- Job: side support for a small vibrating beetle robot of 11 g. It keeps the body from rocking and must spring with the shaking.
- All positions are from the centre of the leg's hole, on the top face of a 1.6 mm board. Hole 1.0 mm, plated, with 2.6 mm pads.
- Board edge: 2.85 mm outboard, to be crossed without contact.
- Table: 8.1 mm below. Foot contact about 22.5 mm outboard, within 1 mm of level with the hole fore and aft.
- Take-home box: nothing further than 32 mm outboard or 16 mm up.
- Foot load up to 0.06 N; the body shakes 0.05 mm each way at 157 Hz on a smooth desk.
- 3,000 of this hand a year, each formed by a learner with side cutters and small pliers, then soldered.

With only pliers and an iron to make it, the leg is one length of 0.8 mm silver-plated soft copper wire, cut and bent.

The foot is straight out to the side, so the leg can be a plain arch. From a hip 1.5 mm above the board it keeps rising, crosses the edge with 1.7 mm to spare and crests with its centre about 3.5 mm above the top face. A wide knee of 8.5 mm radius then turns it down. The arch puts some 27 mm of free wire between hip and foot for a reach of 22.5 mm, which helps it spring.

The toe turns up and outward from a 2 mm bend, so the foot slides. It ends 26 mm outboard, inside the box. Seen from above the leg bows about 0.8 mm forward at the knee, so the left and right legs are mirrored pieces.

At the root the worst load gives 0.06 x 22.5 / 0.050 = 27 MPa, under half of what bends soft copper for good.

The part in FreeCAD (millimetres):

```python
"""Left middle leg. It bows forward to its knee, falls back to its foot, and turns its toe forward again."""

import FreeCAD as App
import Part
from FreeCAD import Vector
from math import sqrt, tan

BOARD_T = 1.6
BELLY = 6.5  # underside of the board above the table
BACK = BELLY + BOARD_T  # the face that carries the parts
LEG_X, LEG_Y, LEG_PITCH = 8, 16, 8.15
MIDDLE_Y = LEG_Y + LEG_PITCH
TRIM = 1.0  # wires and leads are cut off this far under the board
PIN_END = -BOARD_T - TRIM
WIRE_D = 0.8
HIP_R = 1.2
WIRE_CHAMFER = 0.1  # burr taken off both cut ends
MIDDLE_LEG = dict(root=(LEG_X, MIDDLE_Y), hip=BACK + 1.5, bends=[((22, 23, 12.7), 8.5)], foot=((29.8, 24.8), 2), tip=(34, MIDDLE_Y, 2))


def bend_at(before, corner, after, radius):
    """Start, middle, end and centre of the arc that rounds a corner."""
    into, out = (corner - before).normalize(), (after - corner).normalize()
    reach = radius * tan(into.getAngle(out) / 2)
    inward = (out - into).normalize()
    centre = corner + inward * sqrt(radius ** 2 + reach ** 2)
    return corner - into * reach, centre - inward * radius, corner + out * reach, centre


def wire_corners(wire, side=1):
    """Corners and bend radii of a wire, about the point where it leaves the board's top face."""
    corners = [Vector(*wire["root"], BACK + PIN_END), Vector(*wire["root"], wire["hip"]), *(Vector(*p) for p, _ in wire["bends"])]
    radii, tip = [HIP_R, *(r for _, r in wire["bends"])], Vector(*wire["tip"])
    if "foot" in wire:
        foot, radius = Vector(*wire["foot"][0], 0), wire["foot"][1]
        for _ in range(20):
            lean = (foot - corners[-1]).cross(tip - foot).normalize().z
            sole = bend_at(corners[-1], foot, tip, radius)[3].z - radius * sqrt(1 - lean ** 2) - WIRE_D / 2
            foot = foot - Vector(0, 0, sole)
        corners.append(foot)
        radii.append(radius)
    root = Vector(*wire["root"], BACK)
    return [Vector(side * p.x, p.y, p.z) for p in (c - root for c in (*corners, tip))], radii


wire = MIDDLE_LEG
side = 1

corners, radii = wire_corners(wire, side)
path = []
last = corners[0]
for before, corner, after, radius in zip(corners, corners[1:], corners[2:], radii):
    start, middle, end, _ = bend_at(before, corner, after, radius)
    path.append(Part.LineSegment(last, start).toShape())
    path.append(Part.Arc(start, middle, end).toShape())
    last = end
path.append(Part.LineSegment(last, corners[-1]).toShape())

profile = Part.Wire([Part.Circle(Vector(0, 0, PIN_END), Vector(0, 0, 1), WIRE_D / 2).toShape()])
part = Part.Wire(path).makePipeShell([profile], True, False)
cut_ends = [f for f in part.Faces if isinstance(f.Surface, Part.Plane)]
part = part.makeChamfer(WIRE_CHAMFER, [e for f in cut_ends for e in f.Edges])

result = part
Part.show(result)
```
